This is the round wall of a spin dryer's chamber, in which a 296 mm rotor throws off deionised water and nitrogen at 70 °C dries the wafers. It joins a mouth ring of 320 mm bore to a 330 mm back plate 279 mm behind it, with the axis falling 10° to the rear, and two adhesive 300 W heating pads, each 70° wide and 220 mm long, warm it from outside. Measured from its front end it also takes two spray pads of 40 × 240 mm, centred 137 mm back and 50° to each side of the top, a 32 mm nozzle boss at the top, also 137 mm back, and a drain trough 40 mm wide, 11° to the right of the lowest line, from 15 mm back to the rear end; 40 bowls are built a year.

The heating pads sit outside and the wafers inside, so the wall has to pass heat. A plastic wall would insulate. I use 3 mm 316L, which also welds to everything that joins the shell.

The laser cuts the outline and the boss's hole in the flat sheet, and only marks the pads' windows and the trough's slot, which are cut out after rolling. The sheet is rolled to a 320 mm bore. That leaves 12 mm round the rotor and runs level with the mouth ring.

The seam lies in the middle of the trough's slot. The slot takes up 264 of the 279 mm length, so only 15 mm of seam is left to weld and polish. The slot runs out at the rear end because the bowl slopes that way, and no lip holds water back there. A film up to 0.4 mm deep can stay on the lowest line, beside the slot.

The openings for the spray pads and the boss are 0.4 mm larger than the parts, so these drop in and can be set before welding. The pads' windows leave 16.8 mm of wall at the front and 21.8 mm at the rear, which hold the rolled sheet together. That is only 14% of the length: with the windows cut before rolling, these strips would kink and the wall beside them would stay flat.

The model, in OpenSCAD:

```openscad
// Bowl shell.

$fn = 360;

BORE = 320;
WALL = 3;
RING_Z = -2.5;
RING_L = 22.5;
WELD_GAP = 0.4;  // round what is welded into the shell
TROUGH_ANGLE = 11;
TROUGH_W = 40;
TROUGH_Z = -40;
SPRAY_ANGLE = 50;
SPRAY_Z = -162;
SPRAY_L = 240;
SPRAY_W = 40;
BOSS_D = 32;  // for the static eliminator
ROTOR_Z = -268;
ROTOR_T = 8;
DRIVE_T = 14;
RUN_GAP = 2;
SEAL_T = 12;
DRIVE_Z = ROTOR_Z - ROTOR_T;
SEAL_Z = DRIVE_Z - DRIVE_T - RUN_GAP;
BACK_Z = SEAL_Z - SEAL_T;
SHELL_Z = RING_Z - RING_L;
SIDES = [-1, 1];
eps = 0.01;

length = SHELL_Z - BACK_Z;

module block(x0, x1, y0, y1, z0, z1) {
    translate([x0, y0, z0])
        cube([x1 - x0, y1 - y0, z1 - z0]);
}

module ring(outer, inner, z0, z1) {
    translate([0, 0, z0])
        difference() {
            cylinder(d = outer, h = z1 - z0);
            translate([0, 0, -eps])
                cylinder(d = inner, h = z1 - z0 + 2 * eps);
        }
}

difference() {
    ring(BORE + 2 * WALL, BORE, -length, 0);

    // the seam lies in the middle of this slot
    rotate([0, 0, TROUGH_ANGLE])
        block(-TROUGH_W / 2, TROUGH_W / 2, -BORE, 0, -length - eps, TROUGH_Z - SHELL_Z);

    for (side = SIDES)
        rotate([0, 0, side * SPRAY_ANGLE])
            translate([0, BORE / 2, SPRAY_Z - SHELL_Z])
                cube([SPRAY_W + WELD_GAP, 20, SPRAY_L + WELD_GAP], center = true);

    translate([0, BORE / 2 - WALL, SPRAY_Z - SHELL_Z])
        rotate([-90, 0, 0])
            cylinder(d = BOSS_D + WELD_GAP, h = 2 * WALL + 1);
}
```
